A coloured badge closes the middle of a toy robot's chest, and a child of three must not be able to pick it off. It lies on a flat round seat, 18.4 mm across, with a central through hole, 4.5 mm long, that measures 3.0 mm at a depth of 4 mm and 3.14 mm at its mouth; a trim ring with a 19 mm opening surrounds it. It carries no load but fingers, and 200,000 are needed a year.

Fingernails are the real load, so the disc has a stalk. At 15.4 mm across it leaves an even 1.8 mm gap to the ring.

The stalk is 4 mm long and 2.9 mm thick at its end. It centres the disc and gives the glue a long joint in shear, where a flat glued face could be peeled. Its 1 degree taper matches the hole.

I mould it in coloured ABS, which needs no paint and bonds well to an ABS seat. The plate is 1.1 mm thick at the rim and 1.8 in the middle, thin enough to stay solid. A low dome and twelve notches round the rim, 0.5 mm wide, give it the look of an instrument. All of them open outward, so a plain two-part mould is enough.

CAD program (build123d, mm):

```python
"""Chest disc."""

from build123d import *

DRAFT = 0.0175  # 1 degree
STALK = 4
STALK_D = 2.9
DISC_D = 15.4
CUT = Mode.SUBTRACT


def turned(*profile):
    """A round piece about z from points (r, z); the points of a list lie on a curve."""
    with BuildPart() as body:
        with BuildSketch(Plane.XZ):
            with BuildLine():
                runs = [p if isinstance(p, list) else [p] for p in profile]
                for run, following in zip(runs, runs[1:] + runs[:1]):
                    if len(run) > 1:
                        Spline(*ThreePointArc(*run, mode=Mode.PRIVATE).positions([k / 6 for k in range(7)]) if len(run) == 3 else run)
                    if run[-1] != following[0]:
                        Line(run[-1], following[0])
            make_face()
        revolve(axis=Axis.Z)
    return body.part


r = DISC_D / 2
with BuildPart() as disc:
    add(turned((0, -STALK), (STALK_D / 2, -STALK), (STALK_D / 2 + DRAFT * STALK, 0), (r, 0), (r - 0.1, 1.1), (r - 2.3, 1.4), [(r - 2.4, 1.2), (r / 3, 1.65), (0, 1.8)]))
    with Locations((0, 0, 1.9)):
        with PolarLocations(r - 1, 12):
            Box(2.4, 0.5, 2, mode=CUT)  # ticks round the rim

result = disc.part
```
